Close the case of a toy drone's battery pack for good, so that a child can't open it, 200,000 times a year. The polypropylene case is 19.2 mm wide and 57.9 mm long with 1.5 mm corners and 0.8 mm walls, and slides nose first under a floor 1 mm above its rim. From the nose and down from the rim, in mm: a contact block 8.4 wide fills the middle of the front wall; a pouch cell 17 wide, with 1.5 rounded shoulders, lies from 7.3 to 40.3, its top 0.5 down under two 0.7 thick foam pads, and may swell by 0.5; and a latch tongue of the case, hinged at 41.8, ends at 56.1 with its top 8.3 down and must not be bent up by more than 9°.

A weld can't be undone by small fingers and adds no height, so the lid is moulded in polypropylene, the case's own material, and welded on by ultrasound. Its plate is 0.8 mm thick, squeezes the cell's pads and leaves 0.2 mm under the floor.

A tongue 0.77 mm deep runs round inside the rim. Its lower 0.27 mm clears the wall by 0.05 mm and pilots the lid; its upper 0.5 mm is the weld, moulded 0.25 mm wider on each side than the case's inside. Flush with the wall, that band would have nothing to melt and the lid would not weld. Its melt runs down and takes up about 0.25 x 0.5 / 0.55 = 0.23 mm under the tongue, so the tongue is moulded that much short of the 1 mm that it has once welded. The tongue is interrupted for 9 mm at the contact block.

Beside the cell, the tongue's inner edge stands over the pouch's rounded shoulders, so below the weld it is bevelled, by 0.3 x 0.27 / 0.5 = 0.16 mm at its tip, to keep off them as the cell swells.

Near the tail a rib 6 mm wide hangs about 6.1 mm down. The latch meets it after rising 13.7 x tan 9° = 2.2 mm, which keeps a strong thumb from overbending it.

The front top edge is bevelled to lead the pack in.

The model, in CadQuery:

```python
"""Battery lid as moulded, drawn where it sits once welded to the pack: the nose is at y = -6.7, the tail toward +y, and the case's rim at z = 17.3."""

import math
import cadquery as cq

WALL = 0.9  # the case's wall between the cell and the latch
DRAFT = 0.7
GAP = 0.1  # between mouldings that only lie side by side
MOUTH_LEAD = 0.6
PACK_X, PACK_FRONT, PACK_REAR, PACK_Z, PACK_TOP = 9.6, -6.7, 51.2, 8, 18.1
PACK_WALL = 0.8
PACK_RIM = PACK_TOP - PACK_WALL
TONGUE_W = 0.6
TONGUE_H = 1  # once welded; it is moulded shorter, to leave room for the melt
SHEAR_H = 0.5
SHEAR = 0.25  # the upper band is moulded so much too wide on each side, and melts
TONGUE_BEVEL = 0.3  # at the welded depth; beside the cell its lower band is bevelled inside, clear of the pouch as that swells
CELL_L = 33
CELL_Y = 17.05
PAD_ROOM = 0.55
CELL_REAR = CELL_Y + CELL_L / 2
CONTACT_W = 8.4
LATCH_ROOT = CELL_REAR + PAD_ROOM + WALL
LATCH_TIP = 49.4
LATCH_T = 1
CATCH_W = 6
LATCH_LIFT = 9


def tan(degrees):
    return math.tan(math.radians(degrees))


def pack_block(inset, height):
    """The pack's plan, inset all round and drawn out from the rim."""
    return (
        cq.Workplane("XY", origin=(0, (PACK_FRONT + PACK_REAR) / 2, PACK_RIM))
        .rect(2 * (PACK_X - inset), PACK_REAR - PACK_FRONT - 2 * inset)
        .extrude(height)
        .edges("|Z")
        .fillet(max(1.5 - inset, 0.2))
    )


def nose_chamfer(z, way, size):
    """Takes the pack's front edge at that height off; way points into the pack."""
    return (
        cq.Workplane("YZ")
        .polyline([(PACK_FRONT - size, z), (PACK_FRONT + size + GAP, z), (PACK_FRONT - size, z + way * 2 * size)])
        .close()
        .extrude(PACK_X + 1, both=True)
    )


def battery_lid(shear):
    """A tongue runs round inside the case's rim. Its lower band pilots it; its upper band is the shear joint of the ultrasonic weld, whose melt runs down.
    shear is how much too wide the upper band is moulded on each side; 0 draws the lid as welded."""
    melt = shear * SHEAR_H / (TONGUE_W - GAP / 2)
    stop_z = PACK_Z + LATCH_T + (LATCH_TIP - LATCH_ROOT - 0.7) * tan(LATCH_LIFT)
    lid = pack_block(0, PACK_WALL)
    for outer, depth in ((PACK_WALL + GAP / 2, TONGUE_H - melt), (PACK_WALL - shear, SHEAR_H)):
        contact_gap = cq.Workplane("XY", origin=(0, PACK_FRONT, PACK_RIM)).rect(CONTACT_W + 0.6, 4).extrude(-depth)
        band = pack_block(outer, -depth).cut(pack_block(PACK_WALL + TONGUE_W, -depth)).cut(contact_gap)
        lid = lid.union(band)
    inside = PACK_X - PACK_WALL - TONGUE_W
    bevel = [(inside, PACK_RIM - SHEAR_H), (inside + TONGUE_BEVEL, PACK_RIM - TONGUE_H)]
    bevel_cut = (
        cq.Workplane("XZ", origin=(0, CELL_Y, 0))
        .polyline([*bevel, *[(-x, z) for x, z in bevel[::-1]]])
        .close()
        .extrude(CELL_L / 2 + PAD_ROOM, both=True)
    )
    lid = lid.cut(bevel_cut).cut(nose_chamfer(PACK_TOP, -1, MOUTH_LEAD - 0.2))
    # stops the latch
    stop = (
        cq.Workplane("XY", origin=(0, LATCH_TIP - 0.95, PACK_RIM))
        .rect(CATCH_W, 0.9)
        .extrude(stop_z - PACK_RIM, taper=DRAFT)
    )
    return lid.union(stop)


result = battery_lid(SHEAR)
```
